Two drawers sit one above the other at the foot of a cabinet bay. This panel roofs them and serves as the lowest shelf above, carrying 25 kg.

Positions in mm from the middle of the bay and the cabinet's front face:
- Its underside is 240 above the bay's floor.
- It rests on two upright panels, 18 thick, with inner faces at ±237, running from 105 to 488 back. They stand 6 up into it.
- The bay's walls are at ±291, and the panel must slide in between them from behind.
- A solid wood lip is glued to its front, from 85 to 95. The cabinet's back panel is at 488.

Allow for room humidity between 35 and 65%. Yearly need: 300.

As a shelf it must stay flat, so it is plywood, 577 x 393 x 25. It has 2.5 of room at each wall, so it slides in with its uprights already glued on. Its rear edge meets the back panel.

Two grooves, 18.2 wide and 6 deep, take the uprights. They leave 19 mm of board over each joint. Between the uprights it spans 474 and sags only about 0.1 mm under 250 N (5WL³/384EI, with E as 7 GPa).

The grooves run from front to rear, though the uprights start 10 mm behind the panel's front edge. Through grooves need no squared ends, and the lip closes them at the front. Both are routed from below in one set-up.

CAD program (CadQuery, mm):

```python
"""Drawer case top. z = 0 is its underside, 240 above the bay's floor."""

import cadquery as cq

DEPTH = 500
PLY = 18
THICK_PLY = 25
BACK_PLY = 12
HOUSED = 6
FIT = 0.2
LIPPING = 10
DIVIDER_X = 300  # middle of a bay wall's thickness
BACK_Y = DEPTH - BACK_PLY
SHELF_GAP = 2.5
CENTRE_SHELF = 2 * DIVIDER_X - PLY - 2 * SHELF_GAP
NEST_Y, NEST_X = 85, 237  # face of the drawer case, and edge of its opening

grooves = (
    cq.Workplane("XY", origin=(0, NEST_Y, 0))
    .pushPoints([(hand * (NEST_X + PLY / 2), 0) for hand in (-1, 1)])
    .box(PLY + FIT, BACK_Y - NEST_Y, HOUSED, centered=(True, False, False))
)

top = (
    cq.Workplane("XY", origin=(0, NEST_Y + LIPPING, 0))
    .box(CENTRE_SHELF, BACK_Y - NEST_Y - LIPPING, THICK_PLY, centered=(True, False, False))
    .cut(grooves)
)

result = top
```
